The last motor of a robot gets its power through a lead that arches from the forearm to the moving wrist. The lead must unplug at the forearm. Please design the holder for its socket.

Take the middle of a machined pad on the forearm's side as datum: x toward the hand, z up, y outward. The pad is 26 mm long in x and 38 high, with M5 threads at z = ±11. The socket's axis must be at x = 74, z = −22, pointing straight outward, because the lead's arch starts there. The socket has a 25 mm square flange, 3 thick, with four M3 screws on a 19.8 mm square. Behind the flange its 16 mm round body reaches 16 mm inward. The forearm's skin lies 5 mm behind the pad's face, then slants away from about x = 33 on. Plugging in by hand may push with 100 N. 400 a year, indoors.

The pad and the socket's flange face the same way, so a flat plate is enough; a bend would add an angle error and nothing else. It is laser cut from S235.

At 4 mm thick, the plate gives the M3 screws ample thread without nuts. A 100 N push at the socket, 74 mm from the pad's screws, makes 7.4 N m. The two 5.5 mm holes there leave 27 of the plate's 38 mm, so that is 7,400 / (27 × 4² / 6) = 103 MPa, well under the yield of 235 MPa.

The plate carries the socket past the point where the forearm's skin slants away, so the 16 mm deep body hangs in free space. The hole for it is 16.5 mm. The outline starts square round the two M5 holes, then steps down toward the lower socket and leaves 17 mm from the socket's axis to the lower and front edges, which is 4.5 mm beyond its flange. All corners are rounded, because hands and cables pass here.

CAD program (CadQuery, mm):

```python
"""Lead bracket. Its x and y are the brief's x and z. Its z points inward: the plate's outer face is at z = 0, and the pad's face at z = 4."""

import cadquery as cq

CLEAR = {3: 3.4, 4: 4.5, 5: 5.5, 6: 6.6, 8: 9, 10: 11, 12: 13.5, 16: 17.5}

SHEET = 4  # the plate's thickness: more than one diameter of thread for an M3
LEAD_SCREWS = [(0, -11), (0, 11)]

J6_SOCKET_PITCH = 19.8  # of its four M3 screws
SOCKET_BACK = 16
LEAD_SOCKET = (74, -22)

# x, y, corner radius
OUTLINE = [(-11, -19, 5), (34, -19, 8), (54, -39, 5), (91, -39, 5), (91, -3, 5), (50, 19, 8), (-11, 19, 5)]

bracket = cq.Workplane("XY").polyline([(x, y) for x, y, radius in OUTLINE]).close().extrude(SHEET)
for x, y, radius in OUTLINE:
    bracket = bracket.edges(cq.selectors.NearestToPointSelector((x, y, SHEET / 2))).fillet(radius)

result = (
    bracket.faces(">Z").workplane(origin=(0, 0, SHEET))
    .pushPoints(LEAD_SCREWS).hole(CLEAR[5])
    .faces(">Z").workplane(origin=(*LEAD_SOCKET, SHEET))
    .hole(SOCKET_BACK + 0.5)
    .faces(">Z").workplane(origin=(*LEAD_SOCKET, SHEET))
    .rarray(J6_SOCKET_PITCH, J6_SOCKET_PITCH, 2, 2).hole(3)
)
```
